From a vertical lead screw, this slide (400 a year) gives 60 mm of stroke to a sampling syringe, whose plunger displaces 4.15 microlitres per mm, is set in steps of 1 microlitre and resists with 10 N, 48 mm ahead of the screw. From the screw's axis, a 7.93 mm stainless guide rod stands 30 mm behind, and an 8 mm push arm comes from the front to within 10 mm, with a 3 mm cross pin at 15 mm; the nut has a 10.2 x 11.5 mm barrel under a 22 mm flange with two M3 screws 16 mm apart. At the stroke's top a sensor 18 mm behind the screw and 10 mm to its left, 20 mm above the arm's axis, must find a face 1 mm below it; the frame's wall is 25 mm ahead, and at the bottom screw heads lie 15 mm below that axis.

What matters here is that the plunger follows the nut closely, although it hangs 48 mm to one side. So the rod's bore, reamed to 8 mm, is 30 mm long. With 0.07 mm of clearance it can tilt 0.07 / 30 x 48 = 0.11 mm at the plunger, either way. When the stroke reverses it tips from one side to the other, and 0.22 mm or 0.93 microlitres is lost, which is only just under one step. The nut's own play comes on top, so after each reversal the drive must take up the slack before it measures.

Acetal slides dry on the stainless rod, and the load is small, so the block needs no bushes. It is milled from plate, 30 x 59 x 30 mm.

The nut hangs in a 10.4 mm bore with its flange on top, held by its two M3 screws. The arm's socket is 8.03 mm wide and 11 mm deep, which leaves 3.8 mm of wall before the nut's bore. A 2.97 mm cross hole grips the pin. The top face lies 19 mm above the arm's axis and runs back under the sensor.

The model, in build123d:

```python
"""Feed slide, at the top of its stroke, in the housing's coordinates: x to the right, y to the rear, z up.
The screw's axis stands at x = -94, y = 384; the arm's axis lies at z = 207."""

from build123d import *

SYRINGE_X = -94
PUSH_Z = 207
PUSH_PIN = 369
FEED_Y = 384
FEED_ROD_Y = 414
SLIDE_Z = (196, 226)
PORT_THREAD = 4.83
JACK_THREAD = 2.84  # 4-40 UNC
UP = (0, 0, 1)
RIGHT = (1, 0, 0)
FRONT = (0, -1, 0)
HANG = (Align.CENTER, Align.CENTER, Align.MAX)
PITCH = {2.5: 0.45, 3: 0.5, 4: 0.7, 5: 0.5, 6: 1, 6.35: 0.907, 8: 0.5, 12: 1.5, PORT_THREAD: 0.794, JACK_THREAD: 0.635}
CUT = Mode.SUBTRACT


def facing(way, points):
    """Places whose z points out of the work."""
    return [Plane(p, z_dir=way).location for p in points]


def on(place, places):
    return [place * p for p in places]


NUT_SCREWS = facing(UP, [(0, y, 3.5) for y in (-8, 8)])


def block(x, y, z, mode=Mode.ADD):
    with Locations((x[0], y[0], z[0])):
        Box(x[1] - x[0], y[1] - y[0], z[1] - z[0], align=Align.MIN, mode=mode)


def drill(places, d, depth=8):
    with Locations(*places):
        Cylinder(d / 2, depth, align=HANG, mode=CUT)


def tap(places, d, depth):
    """A blind thread with its core hole."""
    drill(places, d, depth)
    drill(places, round(d - PITCH[d], 1), depth + 3 * PITCH[d])


with BuildPart() as slide:
    block((SYRINGE_X - 15, SYRINGE_X + 15), (FEED_Y - 20, FEED_ROD_Y + 9), SLIDE_Z)
    drill([Pos(SYRINGE_X, FEED_Y, SLIDE_Z[1])], 10.4, 30)
    drill([Pos(SYRINGE_X, FEED_ROD_Y, SLIDE_Z[1])], 8, 30)
    drill(facing(FRONT, [(SYRINGE_X, FEED_Y - 20, PUSH_Z)]), 8.03, 11)
    drill(facing(RIGHT, [(SYRINGE_X + 15, PUSH_PIN, PUSH_Z)]), 2.97, 30)
    tap(on(Pos(SYRINGE_X, FEED_Y, SLIDE_Z[1]), NUT_SCREWS), 3, 11.5)

result = slide.part
```
